Hinge pin for the lower end of a derailleur's linkage. One million are needed a year, two in each derailleur.

- The pin crosses a U-shaped steel knuckle. Its walls are 1.6 mm thick and their outer faces are 21.6 mm apart. The holes in them can be made to suit the pin.
- Between the walls a link 18 mm wide turns through 46°, on two cheeks with 4.1 mm holes.
- Fixing the pin must not draw the walls together: the link has only 0.2 mm of play at each side.
- The pin goes in from above, once all parts lie in a jig, and is never taken out.
- Worst load about 115 N across the pin, from a knock on the derailleur.
- It works in mud and salt water with little oil.

Since the pin is never removed, riveting is the cheapest fixing, but a plain rivet would pull the walls onto the link. So the pin has a shoulder. The 4 mm shank is 20 mm long, from the upper wall's outer face to the lower wall's inner face. From there a 3.2 mm end passes through the lower wall and is riveted to a tail of 5.6 mm. The blow clamps only that wall, between tail and shoulder.

The upper end has a 6 mm head on a 4.8 mm seat, 2.2 mm high in all.

The load is small: 115 N shared by two cheeks shears the shank at 57 / 12.6 = 4.5 MPa. The 4 mm diameter serves for bearing area, and leaves 0.1 mm of play in the link.

Soft C10C heads and rivets well. The pin is cold-headed from 4 mm wire and zinc plated.

The model, in FreeCAD:

```python
"""Short pin."""

import FreeCAD as App
import Part
from FreeCAD import Vector

PIN_D, PIN_HEAD, PIN_NECK, PIN_TAIL = 4, (6, 1.6), (4.8, 0.6), (5.6, 0.8)
PIN_STEP = 3.2  # the tail is riveted against a shoulder, so that it can't pinch the links
KNUCKLE_R = 10.8
KNUCKLE_T = 1.6
WALL_IN = KNUCKLE_R - KNUCKLE_T
grip = 2 * KNUCKLE_R

shank = KNUCKLE_R + WALL_IN
bottom = -grip - PIN_TAIL[1]
top = PIN_NECK[1] + PIN_HEAD[1]

pin = Part.makeCylinder(PIN_D / 2, shank, Vector(0, 0, -shank)).multiFuse([
    Part.makeCylinder(PIN_STEP / 2, grip - shank, Vector(0, 0, -grip)),
    Part.makeCylinder(PIN_TAIL[0] / 2, PIN_TAIL[1], Vector(0, 0, bottom)),
    Part.makeCylinder(PIN_NECK[0] / 2, PIN_NECK[1]),
    Part.makeCylinder(PIN_HEAD[0] / 2, PIN_HEAD[1], Vector(0, 0, PIN_NECK[1])),
])
rims = [
    e for e in pin.Edges
    if any(all(abs(v.Z - z) < 1e-6 for v in e.Vertexes) for z in (bottom, top))
]
pin = pin.makeFillet(0.6, rims)

result = pin
Part.show(result)
```
